Each wheel of a vacuum valve's carriage turns on a pin that sticks out from one side of a carriage arm. The arm is 6 mm thick and bored 4 mm. Measured outward from its face, the bronze wheel has a 5 mm bore from 0.1 to 6.3 mm, then a recess 9 mm in diameter up to its outer face at 8.1 mm. That face runs 0.1 mm from a wall, so nothing may stand beyond it. The wheel must turn freely and can't come off. Its load is 350 N, centred 3.1 mm from the arm. With four wheels to a valve, 1,600 pins are made a year.

There is no room for a nut or clip outside the wheel, so the pin is held in the arm and keeps the wheel on with a head. Its shank is 4.02 mm in diameter and 6 mm long, a press fit in the 4 mm hole.

The journal is 4.97 mm in diameter, and its shoulder stops the pin at the right depth. At 6.4 mm long it leaves the 6.2 mm hub 0.2 mm of end play. The head, 8 mm in diameter and 1.5 mm thick, ends 0.2 mm below the wheel's outer face.

The shank's root is the weak section: 350 × 3.1 / 6.4 mm³ = 170 MPa. Turned from 17-4PH, then hardened and ground, the pin bears that easily and gives the bronze a hard, smooth journal. The shank's tip is chamfered to start the press.

The model, in OpenSCAD:

```openscad
// Axle pin. Pressed into the carriage's arm up to its shoulder.
// z runs inward from the head's inner face; the arm's face lies at z = JOURNAL_L, 6.4 mm.

$fn = 96;

HOLE_D = 5;
EYE_D = 4;
PIN_PLAY = 0.03;
PIN_HEAD_D = 8;
PIN_HEAD_T = 1.5;
PIN_D = HOLE_D - PIN_PLAY;
SHANK_D = EYE_D + 0.02;
WHEEL_HUB = 6.2;
END_PLAY = 0.1;
ARM_W = 6;

JOURNAL_L = WHEEL_HUB + 2 * END_PLAY;
AXLE_L = JOURNAL_L + ARM_W;
AXLE_OUTSIDE = [[PIN_D / 2, 0], [PIN_D / 2, JOURNAL_L], [SHANK_D / 2, JOURNAL_L], [SHANK_D / 2, AXLE_L - 0.5],
                [SHANK_D / 2 - 0.2, AXLE_L]];

// The head is part of the turned profile, below z = 0.
module pin() {
    rotate_extrude()
        polygon(concat(
            [[0, -PIN_HEAD_T], [PIN_HEAD_D / 2, -PIN_HEAD_T], [PIN_HEAD_D / 2, 0]],
            AXLE_OUTSIDE,
            [[0, AXLE_L]]
        ));
}

pin();
```
